Behind a toolbox door, this part swings a quarter turn and catches the frame's lip. Depths count from the end of the latch's barrel, away from the door.

- The lip starts 40 mm from the axis; a wall stands at 58 mm. The lip's face is 4 to 5 mm deep with the door shut, and 6 mm deep before the door is pulled in.
- Nothing may go deeper than 15 mm.
- The stem has a Ø13 heel at depth 0 and an 8 mm square, 3.7 mm long. An M5 screw clamps with a Ø15 washer.
- The barrel's wall spans radius 7.5 to 9.7. A slot in its end, 2.8 mm deep, has ends rounded to 5 mm diameter, centred on radius 9.4 and 90° apart, one towards the lip. This part must stop there both ways.
- The door pulls with 200 N, up to 45 mm from the axis.
- Outdoor use; 100,000 a year.

With its hub at depth 0 and the lip at 4 to 5 mm, the tongue has to step back. It is cranked by 4.2 mm, which puts its crest just inside that range.

A door not yet pulled in has its lip at 6 mm. The tip's corners are therefore pressed about 2.5 mm lower, to pass behind the lip and ride up. The reach is 50 mm, with a flat crest out to 45 mm.

Strip steel suits a flat, bent part: 4 mm S355, stamped, the ramps pressed, then zinc plated. The stop lug is half-sheared from the same sheet, Ø5 and 2.4 mm high, so it needs no rivet. It sits clear of both the square hole and the bend.

Beside the lug 12.6 mm of full section remains. There 200 N × 36.5 mm gives 218 MPa, against a yield of 355. The square hole is 8.2 mm, for an easy fit on the stem.

The model, in CadQuery:

```python
"""Cam. The hub's upper face, at z = 4, lies at depth 0; depth grows toward -z, and the lip is toward -y."""

import math
import cadquery as cq

PLAY = 0.2  # of the square hole on the stem, both sides together
SQUARE = 8
CAM_T, CAM_W, CAM_REACH, CAM_OFFSET, CAM_CLIP = 4, 20, 50, 4.2, 1.5
CAM_NECK_W, CAM_NECK_L = 13, 14  # the tongue widens from the axis, which leaves a waist at the round root
CAM_BEND_AT, CAM_BEND_R, CAM_BEND = 16, 7.5, 26
RAMP_L, RAMP_CREST, RAMP_ANGLE = 13.5, 1, 20  # the corners of the tip are pressed 2.5 down, and ride onto the frame
TIP_RAMP_L = 5  # the end of the crest falls with them
STOP_D, STOP_H, STOP_AT = 5, 2.4, 9.4  # the half-sheared stop lug is round


def tan(degrees):
    return math.tan(math.radians(degrees))


def cam_outline(reach):
    x = CAM_W / 2
    half = [(CAM_NECK_W / 2, 0), (x, -CAM_NECK_L), (x, CAM_CLIP - reach), (x - CAM_CLIP, -reach)]
    base = cq.Workplane("XY", origin=(0, 0, -CAM_W))
    tongue = base.polyline([(-u, v) for u, v in half] + half[::-1]).close().extrude(2 * CAM_W)
    outline = base.circle(CAM_W / 2).extrude(2 * CAM_W).union(tongue)
    return outline.edges("|Z").filter(lambda e: e.Center().y < -1).fillet(CAM_T / 2)


def cam_sheet():
    """The formed steel, wider than the cam: its crank, the ramps at the tip's corners and end, and the stop lug."""
    inner, outer = CAM_BEND_R, CAM_BEND_R + CAM_T
    mid_r, low = CAM_BEND_R + CAM_T / 2, CAM_T - CAM_OFFSET
    foot = CAM_BEND_AT + 2 * mid_r * tan(CAM_BEND / 2) + CAM_OFFSET / tan(CAM_BEND)
    run, drop = math.sin(math.radians(CAM_BEND)), 1 - math.cos(math.radians(CAM_BEND))
    creases = [
        ((RAMP_CREST / 2, -CAM_REACH), cq.Vector((CAM_W - RAMP_CREST) / 2, RAMP_L, 0)),
        ((0, TIP_RAMP_L - CAM_REACH), cq.Vector(CAM_W, 0, 0)),
    ]
    sheet = (
        cq.Workplane("YZ")
        .moveTo(CAM_W, 0)
        .lineTo(-CAM_BEND_AT, 0)
        .tangentArcPoint((-CAM_BEND_AT - inner * run, -inner * drop), relative=False)
        .lineTo(-foot + outer * run, -CAM_OFFSET + outer * drop)
        .tangentArcPoint((-foot, -CAM_OFFSET), relative=False)
        .lineTo(-CAM_REACH - 3, -CAM_OFFSET)
        .lineTo(-CAM_REACH - 3, low)
        .lineTo(-foot, low)
        .tangentArcPoint((-foot + inner * run, low + inner * drop), relative=False)
        .lineTo(-CAM_BEND_AT - outer * run, CAM_T - outer * drop)
        .tangentArcPoint((-CAM_BEND_AT, CAM_T), relative=False)
        .lineTo(CAM_W, CAM_T)
        .close()
        .extrude(CAM_W)
    )
    for z in (0, CAM_T):
        for at, crease in creases:
            plane = cq.Plane(
                origin=(*at, z - CAM_OFFSET),
                xDir=crease.cross(cq.Vector(0, 0, 1)),
                normal=crease * -1,
            )
            ramp = (
                cq.Workplane(plane)
                .polyline([(0, 0), (RAMP_L, -RAMP_L * tan(RAMP_ANGLE)), (RAMP_L, 0)])
                .close()
                .extrude(crease.Length + 4, both=True)
            )
            sheet = sheet.cut(ramp) if z else sheet.union(ramp)
    side = cq.Workplane("XY").box(2 * CAM_W, 4 * CAM_REACH, 2 * CAM_REACH, centered=(False, True, True))
    sheet = sheet.intersect(side).mirror("YZ", union=True)
    lug = cq.Workplane("XY", origin=(0, -STOP_AT, 0)).circle(STOP_D / 2).extrude(STOP_H)
    return sheet.union(lug.translate((0, 0, CAM_T))).cut(lug)


def cam_square():
    """Fits the standard 8 mm cam drive"""
    return (
        cq.Workplane("XY")
        .box(SQUARE + PLAY, SQUARE + PLAY, 2 * CAM_W)
        .edges("|Z")
        .fillet(0.6)
    )


result = cam_sheet().intersect(cam_outline(CAM_REACH)).cut(cam_square())
```
